A mobile robot's base is built in storeys: a floor plate, two narrow bridges over the wheels, and a top plate. We need the post that holds one storey above the next.

- The gap between storeys is 102 mm. In the lower storey, guide rods of exactly that length stand beside the posts.
- The plates are 5 or 6 mm thick, with 6.6 mm holes for M6 × 16 screws.
- On a bridge, a 10 mm screw head stands 18 mm from the post's centre and must stay reachable. A 28 mm spring stands 30 mm away.
- Worst load: 330 N along the post, from the loaded tower and a push at its head, with about 15 N sideways.
- Indoors, with damp cleaning.
- Eight in each robot, 1,600 a year.

With 1,600 a year and plain ends, this should be bar stock with as little work as possible. It is 16 mm bright bar in free-cutting steel, cut to 102 mm, chamfered, tapped M6 at both ends and zinc-plated. The drawn surface stays as it comes.

Strength doesn't settle the diameter: 330 N on the roughly 170 mm² round the thread is only 2 MPa. The end faces do. At 16 mm each gives a broad ring round the screw, so the clamped joint resists rocking. It still leaves 5 mm to the neighbouring screw head and 8 mm to the spring.

The threads are 14 mm deep. An M6 × 16 screw reaches 10 mm through a 6 mm plate and 11 mm through a 5 mm one, so it never bottoms. Length is the one size to hold closely, because the guide rods share the same gap.

The model, in CadQuery:

```python
"""Pillar."""

import cadquery as cq

PILLAR_L = 102
PILLAR_D = 16
PILLAR_THREAD = (6, 14)
PITCH = {3: 0.5, 4: 0.7, 5: 0.8, 6: 1}


def tap(d, depth):
    """Blind tapped holes, drilled three pitches deeper than the thread."""
    drill = d - PITCH[d]
    drilled = depth + 3 * PITCH[d]
    return (
        cq.Workplane("XZ")
        .polyline(
            [
                (0, 0),
                (0, -drilled - 0.3 * drill),
                (drill / 2, -drilled),
                (drill / 2, -depth),
                (d / 2, -depth),
                (d / 2, 0),
            ]
        )
        .close()
        .revolve(360, (0, 0), (0, 1))
    )


def tie_rod(d, length, thread, depth):
    hole = tap(thread, depth)
    return (
        cq.Workplane("XY")
        .circle(d / 2)
        .extrude(length)
        .edges("%CIRCLE")
        .chamfer(0.5)
        .cut(hole.translate((0, 0, length)))
        .cut(hole.rotate((0, 0, 0), (1, 0, 0), 180))
    )


result = tie_rod(PILLAR_D, PILLAR_L, *PILLAR_THREAD)
```
